- Closes the outer end of a picker's kick frame, tying two beams and two guide rods together.
- Datum: the beams' outer ends x = 0, with x running inward; y = z = 0 midway between the rods.
- Beams: 56 mm high, outer faces y = ±122, webs at y = ±109 with 50.4 mm free between flanges; M5 screws at x = 11, z = ±19.5.
- Rods: 20 mm, y = ±78, ending at x = 10, with M8 threads in their ends.
- An air cylinder, 25 mm across, lies on the centre axis and passes through. When the stroke is reset it slides lengthwise, with fittings and tubes standing up from it.
- The 14 mm tail of a shock absorber, at y = -34, z = -11, should meet the plate as the limit of that setting.
- Load: 420 N through the rods, in either vertical direction.
- Quantity: 400 a year.

The cylinder and its fittings have to slide through, so the plate can't be a closed frame. I open the top with a notch about 80 mm wide at its mouth, down to z = -22. That leaves 9.5 mm under the cylinder, and the notch's rounded corner still leaves metal for the absorber's tail to meet.

What the notch removes I give back below: the plate bellies down to z = -44, so a bridge 22 mm high and 31 mm thick joins the two sides.

It is milled from 6061-T6 flat bar in two set-ups, one for each face; the M5 threads, which enter the tongues from their ends, take two more. The outer 10 mm covers the beams' ends and follows their outline. The inner 21 mm is rebated to tongues 50 mm high that fit between the flanges and hold the M5 threads.

Each rod enters 11 mm. An M8 screw from outside, its head sunk, pulls it against 10 mm of metal.

CAD program (CadQuery, mm):

```python
"""End plate. The beams' outer ends, x = 0 in the brief, lie at x = -732 here; x runs inward in both, and y and z are the same."""

import cadquery as cq

PITCH = {3: 0.5, 4: 0.7, 5: 0.8, 6: 1, 8: 1.25, 10: 1.5, 12: 1.75, 16: 2}
CLEAR = {3: 3.4, 4: 4.5, 5: 5.5, 6: 6.6, 8: 9, 10: 11, 12: 13.5, 16: 17.5}
COUNTERBORE = {3: 6, 4: 8, 5: 9.5, 6: 11, 8: 14, 10: 17.5}
LEAD = 0.5  # lead-in of seats and shaft ends
BEAM_X = (-732, -76)
BEAM_Y = 122
BEAM_IN = 109
BEAM_LIP = 94
BEAM_H = 56
BEAM_FLAT = 26
BEAM_LEAN = 4
BEAM_SCREW_X, BEAM_SCREW_Z = (-721, -126, -84), (-19.5, 19.5)
TONGUE_H = 50
END_T, END_TONGUE, END_NOTCH, END_BELLY = 10, 21, (76, -22), (124, -44)
ROD_D = 20
ROD_Y = 78
ROD_X = (-722, -106)


def core_drill(d, pitch):
    return round(d - pitch + 0.01, 1)


def outline(corners):
    """A face from corners (u, v) or (u, v, radius)."""
    points = [c[:2] for c in corners]
    sketch = cq.Sketch().polygon(points + points[:1])
    for u, v, radius in [c for c in corners if len(c) == 3]:
        sketch.reset().vertices(cq.selectors.NearestToPointSelector((u, v, 0))).fillet(radius)
    return sketch.reset()


def mirrored(half):
    """The corners of one side, then those of the other."""
    return half + [(-c[0], *c[1:]) for c in reversed(half) if c[0]]


def beam_face(y):
    """The outer face of a beam from bottom to top."""
    return [(y - BEAM_LEAN, -BEAM_H / 2, 2), (y, -BEAM_FLAT / 2), (y, BEAM_FLAT / 2), (y - BEAM_LEAN, BEAM_H / 2, 2)]


face, inner = BEAM_X[0] - END_T, BEAM_X[0] + END_TONGUE
belly = [(END_BELLY[0] / 2 - 18, END_BELLY[1], 22), (END_BELLY[0] / 2, -BEAM_H / 2, 12)]
notch = [(END_NOTCH[0] / 2 + 2, BEAM_H / 2, 3), (END_NOTCH[0] / 2 - 4, END_NOTCH[1], 24)]
plate = (
    cq.Workplane("YZ", origin=(face, 0, 0))
    .placeSketch(outline(mirrored([*belly, *beam_face(BEAM_Y), *notch])))
    .extrude(inner - face)
)

# rebates for the beams
rebate = (
    cq.Workplane("YZ", origin=(BEAM_X[0], 0, 0))
    .placeSketch(outline([
        (BEAM_LIP - 10, -40),
        (130, -40),
        (130, 40),
        (BEAM_LIP - 10, 40),
        (BEAM_LIP - 10, TONGUE_H / 2 + 7),
        (BEAM_LIP - 3, TONGUE_H / 2, 12),
        (BEAM_IN, TONGUE_H / 2, 1),
        (BEAM_IN, -TONGUE_H / 2, 1),
        (BEAM_LIP - 3, -TONGUE_H / 2, 12),
        (BEAM_LIP - 10, -TONGUE_H / 2 - 7),
    ]))
    .extrude(END_TONGUE)
)
plate = plate.cut(rebate).cut(rebate.mirror("XZ"))

# rod seats with their lead-in, and the counterbored screw holes behind them
seat_d = ROD_D + 0.02
plate = (
    plate.copyWorkplane(cq.Workplane("YZ", origin=(inner, 0, 0)))
    .pushPoints([(-ROD_Y, 0), (ROD_Y, 0)])
    .cskHole(seat_d, seat_d + 2 * LEAD, 90, depth=inner - ROD_X[0])
)
plate = (
    plate.copyWorkplane(cq.Workplane("ZY", origin=(face, 0, 0)))
    .pushPoints([(0, -ROD_Y), (0, ROD_Y)])
    .cboreHole(CLEAR[8], COUNTERBORE[8], 10, depth=25)
)

# blind M5 threads, with three pitches of core hole under them
screws = cq.Workplane("XZ", origin=(BEAM_SCREW_X[0], BEAM_IN, 0)).pushPoints([(0, z) for z in BEAM_SCREW_Z])
threads = screws.circle(5 / 2).extrude(13)
cores = screws.circle(core_drill(5, PITCH[5]) / 2).extrude(13 + 3 * PITCH[5])
for tool in (threads, cores):
    plate = plate.cut(tool).cut(tool.mirror("XZ"))

result = plate
```
